In a robot's forearm drive, a frameless motor turns a hollow reducer directly. Your part carries everything that spins. Datum: the end face of the reducer's input, measured away from the reducer.

- Input: 32 mm outside, six M3 threads, 6 deep, on a 25.5 mm circle.
- Motor rotor: 33 mm bore, from 2.5 to 16.5 mm, bonded. It runs in a stator with a 0.6 mm gap.
- Brake disc: 33 mm bore with two flats 31 mm apart, from 24.5 to 36.5 mm; 0.6 N m.
- Encoder magnet: 33 mm bore, from 37.5 to 40.5 mm, bonded.
- A cable sleeve, 17.5 mm outside, runs through the middle and turns slowly, with the forearm.
- The reducer's housing begins 7 mm behind the datum.

Speed is up to 5,333 rpm. Screws can be reached only from the far end. 1,500 a year.

The rotor's gap is only 0.6 mm, so the shaft must run true to the reducer. A socket of 32.02 mm, 2 deep, centres it on the input, and the rotor's seat of 32.97 mm is turned concentric with it.

A 37 mm collar surrounds the socket and ends at 2.5 mm, where the rotor butts against it. The shaft ends at 41 mm, just past the magnet. From 24.5 mm to that end it has two flats, 31 mm apart, which carry the brake's torque without a key.

The bore is 19 mm and leaves 0.75 mm round the cable sleeve. Between bore and outside, six 3.4 mm holes run the whole length for long M3 screws from the far end. About 1.5 mm of wall is left inside them and 2 mm outside, so I choose C45 steel. The holes are 41 mm deep and are drilled from both ends, to keep them from wandering into the bore.

CAD program (CadQuery, mm):

```python
"""Rotor shaft of the forearm drive, J4.

z = 0 is the seat of the reducer's flange. The brief's datum, the end face of the input, lies at z = -35.5, and its distances run toward -Z.
"""

import cadquery as cq

SLIP = 0.02
CLEAR = {3: 3.4, 4: 4.5, 5: 5.5, 6: 6.6, 10: 11}
SIZE_17 = {
    "face": 20,
    "length": 56.5,
    "bore": 19,
    "stub": 32,
    "drive": {"m": 3, "pcd": 25.5, "count": 6, "start": 0},  # a bolt circle
}
PILOT = 2
J4_LENGTH = 60
STATOR = (43, 60, 10)
STATOR_Z = -50
ROTOR = (33, 14)
J4_SHAFT_END = -76.5
J4_SHAFT_FLATS = 31
J4_COLLAR = 37


def input_end(reducer):
    return reducer["face"] + 1 - reducer["length"]


ROTOR_Z = STATOR_Z + (STATOR[2] - ROTOR[1]) / 2

end, d, seat, collar = input_end(SIZE_17), ROTOR[0] - 0.03, SIZE_17["stub"] + SLIP, ROTOR_Z + ROTOR[1]
drive = SIZE_17["drive"]


def flats(across, z0, z1):
    return (
        cq.Workplane("XY", origin=(0, 0, z0))
        .pushPoints([(0, across / 2 + 5), (0, -across / 2 - 5)])
        .rect(2 * J4_COLLAR, 10)
        .extrude(z1 - z0)
    )


shaft = (
    cq.Workplane("XY", origin=(0, 0, J4_SHAFT_END))
    .circle(d / 2)
    .extrude(collar - J4_SHAFT_END)
    .faces("<Z")
    .edges()
    .chamfer(0.3)
    .faces(">Z")
    .workplane()
    .circle(J4_COLLAR / 2)
    .extrude(end + PILOT - collar)
    .faces(">Z")
    .workplane()
    .hole(seat, PILOT)
    .faces(">Z")
    .edges(cq.selectors.RadiusNthSelector(0))
    .chamfer(0.3)
)

shaft = (
    shaft.faces(">Z")
    .workplane(origin=(0, 0, 0))
    .hole(SIZE_17["bore"])
    .faces(">Z")
    .workplane(origin=(0, 0, 0))
    .polarArray(drive["pcd"] / 2, drive["start"], 360, drive["count"])
    .hole(CLEAR[drive["m"]])
)

shaft = shaft.cut(flats(J4_SHAFT_FLATS, J4_SHAFT_END, -J4_LENGTH))  # they carry the brake's torque

result = shaft
```
